- Carries four motor controllers on the left of a drone's deck, takes their heat, and anchors one side of the removable canopy.
- Datum: deck centre; x outboard, y forward, depth from this part's upper face.
- Below: M3 standoffs at (119, ±132), (174, 0), (174, 88), (173, ±105) and (173, ±139).
- Controllers: 84 x 28 mm, hung with their flat tops against the part, from x = 106 to 190. One M3 screw each at x = 150, y = ±19 and ±52. Their supply leads rise from the tops at x below 136.
- Canopy: M4 screws from outboard at y = ±80. Each meets a seat 193.4 mm from the centre and 10.8 mm deep, parallel to a wall that spreads 3° as it goes down. Each screw pulls up to 48 N in shear.
- Outdoors, in the sheltered air under the canopy; the controllers' own fins reach down through the deck into moving air. 10 a year, plus 10 mirrored.

One sheet can do all three jobs if it conducts heat and folds, so I use bare 5052-H32, 1.5 mm thick, laser-cut and bent.

The ends reach inboard to x = 113 to take the standoffs at 119. Between them the inner edge is cut back to x = 140, which leaves about 4 mm beside the rising leads. Each controller still has 50 mm of its length against the metal. The cut-back runs to y = ±78 and then slopes out to the wide ends.

Two tabs, 24 mm wide with 15 mm of straight height, fold down from the outer edge. The bend is 87°, so they lie parallel to the canopy's wall and its screws pull square. A 5.4 mm hole in each takes an M4 clinch nut, because 1.5 mm of sheet holds too little thread. The nut's shank enters the sheet by 0.9 mm, so at 48 N the hole's edge bears 48 / (5.4 x 0.9) = 10 MPa, which is little for this alloy.

The standoff at (174, 88) has no partner at the rear, so as drawn the other side needs a mirrored plate. A spare 3.4 mm hole at (174, -88) should be added before the sheets are cut: all else is symmetrical, so one plate, turned half round, then fits either side.

CAD program (CadQuery, mm):

```python
"""Cooling plate. The left one, lying on its upper face. The two tabs take the canopy's screws."""

import math
import cadquery as cq

CROSS_Y = 122
SHEET = 1.5
M3_CLEAR = 3.4
CLAMP_BOLT = 17
DECK_CLAMPS = (72, 173)
DECK_BOLTS = (CROSS_Y - CLAMP_BOLT, CROSS_Y + CLAMP_BOLT)
DECK_Y = 145
COOLER_X, COOLER_BAY = (113, 190), (140, 78, 112)  # the inner edge is cut back to this x as far as the first y, fore and aft, and slopes out to full width at the second
COOLER_POSTS = [(119, -132), (119, 132), (174, 0), (174, 88)]
ESC_YS = (-52, -19, 19, 52)
ESC_SCREW = 150
CANOPY_SIDE = 3
CATCH_Y = 80
CATCH_W = 24
CATCH_L = 15
CATCH_AT = 8
CATCH_HOLE = 5.4
CATCH_FOLDS = [((COOLER_X[1], s * CATCH_Y - CATCH_W / 2), (COOLER_X[1], s * CATCH_Y + CATCH_W / 2), 90 - CANOPY_SIDE) for s in (-1, 1)]


def flange_plane(a, b, angle):
    """The outer face of a flange: origin at the middle of its root, y away from the bend, z into the sheet."""
    along, up, turn = (cq.Vector(b) - cq.Vector(a)).normalized(), cq.Vector(0, 0, 1), math.radians(angle)
    out = along.cross(up)
    root = (cq.Vector(a) + cq.Vector(b)) * 0.5 + (out * math.sin(turn) + up * (1 - math.cos(turn))) * (2 * SHEET)
    return cq.Plane(origin=root, xDir=along * -1, normal=up * math.cos(turn) - out * math.sin(turn))


def flange(a, b, angle, height):
    along, width = (cq.Vector(b) - cq.Vector(a)).normalized(), math.dist(a, b)
    middle = (cq.Vector(a) + cq.Vector(b)) * 0.5 + cq.Vector(0, 0, SHEET / 2)
    tab = cq.Workplane(flange_plane(a, b, angle)).center(0, height / 2).rect(width, height).extrude(SHEET)
    bend = (
        cq.Workplane(cq.Plane(origin=middle, xDir=along, normal=along.cross(cq.Vector(0, 0, 1))))
        .rect(width, SHEET)
        .revolve(angle, (0, 1.5 * SHEET), (-1, 1.5 * SHEET))
    )
    return tab.union(bend)


(inner, outer), (back, short, long) = COOLER_X, COOLER_BAY
half = [(back, short), (inner, long), (inner, DECK_Y), (outer, DECK_Y)]
holes = [
    *COOLER_POSTS,
    *[(DECK_CLAMPS[1], s * y) for s in (-1, 1) for y in DECK_BOLTS],
    *[(ESC_SCREW, y) for y in ESC_YS],
]
plate = (
    cq.Workplane("XY")
    .polyline([(x, -y) for x, y in half] + half[::-1])
    .close()
    .extrude(SHEET)
    .edges("|Z")
    .fillet(2)
    .faces(">Z")
    .workplane(origin=(0, 0, 0))
    .pushPoints(holes)
    .hole(M3_CLEAR)
)
for fold in CATCH_FOLDS:
    screw = cq.Workplane(flange_plane(*fold)).center(0, CATCH_AT).circle(CATCH_HOLE / 2).extrude(SHEET)
    plate = plate.union(flange(*fold, CATCH_L)).cut(screw)

result = plate
```
